This is the structural plate of a robot's suction pad for wet glass, 120 a year. Heights are from the glass, positions from the pad's centre, in mm.

A vacuum of 65 kPa inside the lip of an oval pad, 192 × 286, pulls with about 2,700 N. Eight rubber blocks, 22 × 40 and 9 high, take it to the glass at (±57, ±58), long side along y, and (±21, ±106), long side along x. A drive stands above on four feet at a radius of 38.5, at -20, 50, 110 and 180°, with its underside at 12. Its 8 mm shoulder screws are 6 long and need 2 for rubber above and below the plate. They bring 63 N m of twist, 196 N along the glass and 25 N m of tilt.

A rubber seal is clamped underneath, 4 to 19 inside the outline. Twelve 6 mm spigots pass on an oval 12.5 inside it. M10 ports go at (-52, -96) and (-34, 62). A controller on top takes M3 screws at (2, 72) and (38, 72). Keep it light.

The load runs from four feet near the middle to blocks round them, so stiffness is needed between the two and little elsewhere. I cut the blank from 6 mm 7075 plate by laser and mill its underside to a 1 mm skin with a frame of ribs. The top stays flat at 10.

The frame stands inside the ring of blocks and keeps the full 6 mm. Its ribs are 4 wide round the middle cell and 2 at the ends. They end 4 above the glass.

The shoulder screws leave exactly 2 for the plate, so the middle cell's floor is 2 thick. Between the feet a recess takes it down to 1. The feet are unevenly spaced, so twist loads most the two that lie farthest from their common centroid, 42.9 against 27.8 for the others: 63 × 0.0429 / (2 × 0.0429² + 2 × 0.0278²) = 520 N each. With a quarter of the 196 N that makes at most 570 N, or 36 MPa in an 8 × 2 bearing area.

Outside the frame the skin's underside lies at 9, which suits the blocks and the seal. The worst stress is estimated at 250 MPa and has to be confirmed by test. Anodising protects the plate in the wet.

CAD program (build123d, mm):

```python
"""Pad base."""

import math
from build123d import *

MILL_CORNER = 4.4


def circle_of(diameter, count, start=0):
    return [(round(diameter / 2 * math.cos(a), 4), round(diameter / 2 * math.sin(a), 4)) for a in (math.radians(start + 360 * k / count) for k in range(count))]


def both(*points):
    """The points, and their mirror images in the middle plane."""
    return [*points, *((-p[0], *p[1:]) for p in points[::-1])]


PAD_W, PAD_L = 192, 286
PAD_RADII = (480, 58, 140)  # side, corner, end
PAD_DECK, PAD_SKIN, PAD_FLOOR, PAD_BASE_T = 10, 1, 2, 6  # the base's top; its thickness between the ribs, under the drive's feet and at the ribs
PAD_BASE_Z, PAD_BASE_INSET, PAD_SCREW_INSET, PAD_SCREWS = PAD_DECK - PAD_SKIN, 4, 12.5, 12
PAD_SPIGOT = 6
PAD_PORT = (-52, -96)
PAD_GAUGE = (-34, 62)
SWIVEL_TURN = -100  # how far the drive's feet are turned on the pad
SWIVEL_LOBES = [circle_of(77, 1, angle)[0] for angle in (80, 150, 210, 280, 0)]
SWIVEL_DRIVE_AT = (20, 72)
SWIVEL_DRIVE_HOLES = both((18, 0))


def outline(corners, inset=0):
    """A face from corners (x, y, radius), anticlockwise, moved inward by inset."""
    points, rounds = [Vector(c[0], c[1]) for c in corners], []
    for before, here, after, corner in zip(points[-1:] + points, points, points[1:] + points[:1], corners):
        a, b = (here - before).normalized(), (after - here).normalized()
        turn = math.atan2(a.cross(b).Z, a.dot(b))
        left = Vector(-a.Y - b.Y, a.X + b.X).normalized()
        here += left * (inset / math.cos(turn / 2))
        radius = corner[2] and max(corner[2] - math.copysign(1, turn) * inset, 1)
        run = radius * abs(math.tan(turn / 2))
        rounds.append((here - a * run, here + left * math.copysign(radius / math.cos(turn / 2) - radius, turn), here + b * run))
    edges = []
    for (start, middle, end), following in zip(rounds, rounds[1:] + rounds[:1]):
        if (end - start).length > 1e-6:
            edges.append(Edge.make_three_point_arc(start, middle, end))
        if (following[0] - end).length > 1e-6:
            edges.append(Edge.make_line(end, following[0]))
    return Face(Wire(edges))


def oval(inset=0):
    """The pad's outline of eight tangent arcs."""
    side, corner, end = PAD_RADII
    a, b = Vector(PAD_W / 2 - side, 0), Vector(0, PAD_L / 2 - end)
    way, apart = (b - a).normalized(), (b - a).length
    along = ((side - corner) ** 2 - (end - corner) ** 2 + apart**2) / (2 * apart)
    centre = a + way * along + Vector(-way.Y, way.X) * math.sqrt((side - corner) ** 2 - along**2)
    u, v = (centre - a).normalized(), (centre - b).normalized()
    p, m, q = (centre + w * (corner - inset) for w in (u, (u + v).normalized(), v))
    half = [((p.X, -p.Y), (PAD_W / 2 - inset, 0), (p.X, p.Y)), ((p.X, p.Y), (m.X, m.Y), (q.X, q.Y)),
            ((q.X, q.Y), (0, PAD_L / 2 - inset), (-q.X, q.Y)), ((-q.X, q.Y), (-m.X, m.Y), (-p.X, p.Y))]
    return Face(Wire([Edge.make_three_point_arc(*((s * x, s * y) for x, y in arc)) for s in (1, -1) for arc in half]))


def level(z, face):
    return face.moved(Pos(0, 0, z))


def posts(points, diameter, low, high, mode=Mode.ADD, plane=Plane.XY):
    """Cylinders between two heights."""
    add([Solid.make_cylinder(diameter / 2, abs(high - low), Plane(plane.from_local_coords((x, y, min(low, high))), plane.x_dir, plane.z_dir)) for x, y in points], mode=mode)


def holes(points, diameter, low, high, plane=Plane.XY):
    posts(points, diameter, low, high, Mode.SUBTRACT, plane)


def turned_by(angle, points):
    c, s = math.cos(math.radians(angle)), math.sin(math.radians(angle))
    return [(p[0] * c - p[1] * s, p[0] * s + p[1] * c, *p[2:]) for p in points]


def shifted(by, points):
    return [(p[0] + by[0], p[1] + by[1], *p[2:]) for p in points]


def oblong(x, y, radius):
    return [(min(x), min(y), radius), (max(x), min(y), radius), (max(x), max(y), radius), (min(x), max(y), radius)]


def centred(size, radius, at=(0, 0)):
    return shifted(at, oblong((-size[0] / 2, size[0] / 2), (-size[1] / 2, size[1] / 2), radius))


def cells(plan, kept, radius=MILL_CORNER):
    """The pockets that a mill clears in a plan, between the faces that are kept."""
    roomy = [face for face in (plan - kept).faces() if face.area > 10 * radius**2]
    return [Face(face.outer_wire().offset_2d(-radius).offset_2d(radius)) for face in roomy]


UP = (0, 0, 1)
PAD_RIM = oval(PAD_SCREW_INSET).outer_wire()
PAD_RIM_START = PAD_RIM.param_at_point((PAD_W / 2 - PAD_SCREW_INSET, 0))
PAD_STATIONS = [(PAD_RIM_START + (k + 0.5) / PAD_SCREWS) % 1 for k in range(PAD_SCREWS)]
PAD_HOLES = [(round(p.X, 2), round(p.Y, 2)) for p in map(PAD_RIM.position_at, PAD_STATIONS)]
FOOT_D = 8
PAD_FEET = turned_by(SWIVEL_TURN, SWIVEL_LOBES[:4])
PORT_D = 10
PAD_RIBS, PAD_FRAME_END, PAD_FRAME_KNEE, PAD_FRAME_BELLY, PAD_CORNER = (4, 2), (45, 94), 36, 52, 8.5  # the middle cell has the thicker ribs
PAD_FRAME = [(PAD_FRAME_END[0], PAD_FRAME_KNEE, 20), (*PAD_FRAME_END, 10)]
PAD_FRAME = both(*((x, -y, r) for x, y, r in PAD_FRAME[::-1]), (PAD_FRAME_BELLY, 0, 60), *PAD_FRAME)
PAD_MIDDLE_CELL, PAD_RECESS = 89, oblong((-29, 27), (-42, 21), 14)  # the recess lies between the feet


def pad_cells():
    """The middle cell of the frame, and those at its ends."""
    band = lambda length: outline(centred((PAD_W, length), 0))
    middle = cells(outline(PAD_FRAME, PAD_RIBS[0]), band(PAD_L) - band(PAD_MIDDLE_CELL), PAD_CORNER)
    return middle + cells(outline(PAD_FRAME, PAD_RIBS[1]), band(PAD_MIDDLE_CELL + 2 * PAD_RIBS[0]), PAD_CORNER)


PAD_BASE_HOLES = [(PAD_SPIGOT + 0.8, PAD_HOLES), (FOOT_D + 0.3, PAD_FEET), (PORT_D + 0.3, [PAD_PORT, PAD_GAUGE]), (3.2, shifted(SWIVEL_DRIVE_AT, SWIVEL_DRIVE_HOLES))]

low, (middle, *ends) = PAD_DECK - PAD_BASE_T, pad_cells()
with BuildPart() as base:
    extrude(level(PAD_BASE_Z, oval(PAD_BASE_INSET)), PAD_SKIN, UP)
    extrude(level(low, outline(PAD_FRAME)), PAD_BASE_T, UP)
    extrude(level(low, middle), PAD_BASE_T - PAD_FLOOR, UP, mode=Mode.SUBTRACT)
    extrude([level(low, cell) for cell in (*ends, outline(PAD_RECESS))], PAD_BASE_T - PAD_SKIN, UP, mode=Mode.SUBTRACT)
    for diameter, points in PAD_BASE_HOLES:
        holes(points, diameter, low, PAD_DECK)

result = base.part
```
